A robot's rods turn on polished 16 mm steel balls, and this is the bearing between ball and rod end. We need 3,600 a year, and as many again as spares, since it is changed yearly.

Datum: the ball's centre, with z pointing into the rod end. The seat is an 18 mm bore, open at z -2.5, with a 118 degree drill-point floor that starts at z 5.5. A groove, 19 mm across, runs round the bore from z -1.7 to 0.3. A 4.2 mm hole behind the floor lets a drift through.

Springs press the ball in with 180 N, along z while the pair of rods stands square, and up to 40 degrees off z, toward the rod's length, when the pair leans. The rod adds up to 670 N square to z, and about 1.5 kN for an instant at an end stop. It runs dry. The ball must come free when knocked sideways, but the bearing must then stay in the rod. Fitted by thumb.

Acetal runs dry on polished steel, and at this number it is moulded.

The load comes mostly from the side, so the ball bears on a band from 55 to 87 degrees off the pole. Seen from the side, and less the slits, the band covers about 56 mm². Where the pair leans most, 138 N along z and 786 N square to it make 798 N, 80 degrees off the pole. They press on the band with 14 MPa, and the metal bore backs the thin wall. Pole and lip are relieved by 0.2 and 0.1 mm, so the ball can't ride on them. The lip doesn't close behind the ball, which therefore comes out freely.

Three tongues, 4 mm wide between 1 mm slits, carry 0.3 mm barbs that snap into the groove. The barbs slope both ways, so a thumb pushes the cup in and a drift pushes it out. With the ball in place the tongues can't bend inward. The back is cut flat at 9.5 mm, which leaves room for the gate.

The model, in build123d:

```python
"""Cup."""

import math
from build123d import *

BALL_D = 16
SOCKET_FACE = -2.5
CUP_D = 18
CUP_SEAT = 5.5
CUP_BAND, CUP_LIP_PLAY, CUP_RELIEF, CUP_BACK = (55, 87), 0.1, 0.2, 9.5  # the ball lies on a band, in degrees from the pole
BARB_H, BARB, TONGUE_W, SLIT_W, SLIT_END, SLIT_DRAFT = 0.3, (-1.6, -1.1, -0.1), 4, 1, 3, 3  # the barb's foot, crest and lead-in
CUP_TIP = CUP_SEAT + CUP_D / 2 / math.tan(math.radians(59))


def polar(radius, *angles):
    return [(radius * math.cos(math.radians(a)), radius * math.sin(math.radians(a))) for a in angles]


def slope(degrees):
    return math.tan(math.radians(degrees))


def rounded(points):
    """A closed outline through (x, y) or (x, y, corner radius)."""
    with BuildSketch() as outline:
        Polygon(*[p[:2] for p in points], align=None)
        for x, y, *radius in points:
            if radius:
                fillet(outline.vertices().sort_by_distance((x, y, 0))[0], radius[0])
    face = outline.sketch.face()
    return face if face.normal_at().Z > 0 else -face


def half_section(points):
    """The half section (radius, z) of a round piece."""
    return Plane.XZ * rounded(points)


def cup_outside(*barb):
    """The cup's back, shaped like a drill's point, and its side."""
    return half_section([(0, CUP_TIP), (CUP_D / 2, CUP_SEAT), *barb, (CUP_D / 2, SOCKET_FACE), (0, SOCKET_FACE)])


def cup_room():
    """A band that fits the ball, and two cones that run off it to a free lip and a free pole."""
    ball, (inner, outer) = BALL_D / 2, CUP_BAND
    free, lip = ball + CUP_RELIEF, ball + CUP_LIP_PLAY
    pole = inner - math.degrees(math.acos(ball / free))
    band_top, band_foot = polar(ball, 90 - inner, 90 - outer)
    relief, lip_top = polar(free, 90 - pole)[0], (lip, band_foot[1] - (lip - band_foot[0]) * slope(outer))
    with BuildSketch() as section:
        with BuildLine():
            Polyline(band_foot, lip_top, (lip, SOCKET_FACE), (0, SOCKET_FACE), (0, free))
            RadiusArc((0, free), relief, free)
            Line(relief, band_top)
            RadiusArc(band_top, band_foot, ball)
        make_face()
    return Plane.XZ * section.sketch.face()


def cup_blank():
    """The cup's outside, with a barb for each of its three tongues."""
    r, (foot, crest, lead_in) = CUP_D / 2, BARB
    with BuildPart() as blank:
        revolve(cup_outside((r, lead_in), (r + BARB_H, crest), (r, foot)), Axis.Z)
        with BuildSketch(), PolarLocations(r, 3):
            Rectangle(r, TONGUE_W)
        extrude(amount=CUP_BACK, both=True, mode=Mode.INTERSECT)
        revolve(cup_outside(), Axis.Z)
        split(bisect_by=Plane.XY.offset(CUP_BACK), keep=Keep.BOTTOM)
    return blank.part


def cup_slits():
    """A slit on each side of each tongue, widening toward the lip."""
    with BuildPart() as slits:
        with BuildSketch(Plane.XY.offset(SLIT_END)), PolarLocations(CUP_D / 2, 3), GridLocations(0, TONGUE_W + SLIT_W, 1, 2):
            Rectangle(CUP_D / 2, SLIT_W)
        extrude(amount=SOCKET_FACE - SLIT_END, taper=-SLIT_DRAFT)
    return slits.part


with BuildPart() as cup:
    add(cup_blank())
    revolve(cup_room(), Axis.Z, mode=Mode.SUBTRACT)
    add(cup_slits(), mode=Mode.SUBTRACT)

result = cup.part
```
